At the end of a manipulator's swing, a peg tips a hanging lug against a buffer. Two ears carry the lug's pin under a steel platform.

- Datum: the pin's axis, level, 28 mm below the platform's underside. The pin is 19.96 mm across.
- The lug is 20 mm thick, hangs between the ears and must swing freely by 10° each way.
- The peg passes below, its top 30 mm under the axis.
- Buffers 40 mm across hang 50 mm to each side of the axis.
- A person pushing the arm at full reach puts 4.1 kN sideways and 3.0 kN downward on the pin, shared by two ears.
- 120 pieces a year.

Each ear hangs from the platform like a short cantilever. Half the side load at 28 mm gives 2,050 × 28 = 57 N·m at the weld. A 38 mm wide, 10 mm thick plate has 2,407 mm³ there, so it bends at 24 MPa, and the downward pull adds 4.

The width also suits the surroundings: 19 mm to each side leaves 11 mm to the buffers. The lower end is a 19 mm radius round the pin, 11 mm clear of the passing peg.

Mild steel S235, laser-cut and welded, is enough. The pin hole is cut at 20.3 mm and left as cut. The lug only has to tip, so 0.3 mm of play does no harm, and boring the pair in line would buy nothing.

CAD program (build123d, mm):

```python
"""Stop ear."""

from build123d import *

HEAVY = 20
LIGHT = 10
CUT_PLAY = 0.3  # round a pin in a laser-cut hole
STOP_LUG_DROP = 28
STOP_LUG_R = 19
EAR_GAP = HEAVY + 2
LUG_Y = 40
PINS = {"Cylinder pin": (30, 2 * (LUG_Y + LIGHT), 48, 8), "Hinge pin": (30, 168, 56, 10), "Crank pin": (25, 168, 38, 10), "Hanger pin": (25, 74, 38, 8),
        "Lug pin": (20, EAR_GAP + 2 * LIGHT, 26, 4)}


def holes(places, d, plane=Plane.XY):
    """Holes right through; a tapped one has its thread's diameter."""
    with Locations(plane), Locations(*places):
        Cylinder(d / 2, 2000, mode=Mode.SUBTRACT)


with BuildPart() as ear:
    with BuildSketch():
        Circle(STOP_LUG_R)
        Rectangle(2 * STOP_LUG_R, STOP_LUG_DROP, align=(Align.CENTER, Align.MIN))
    extrude(amount=LIGHT)
    holes([(0, 0)], PINS["Lug pin"][0] + CUT_PLAY)

result = ear.part
```
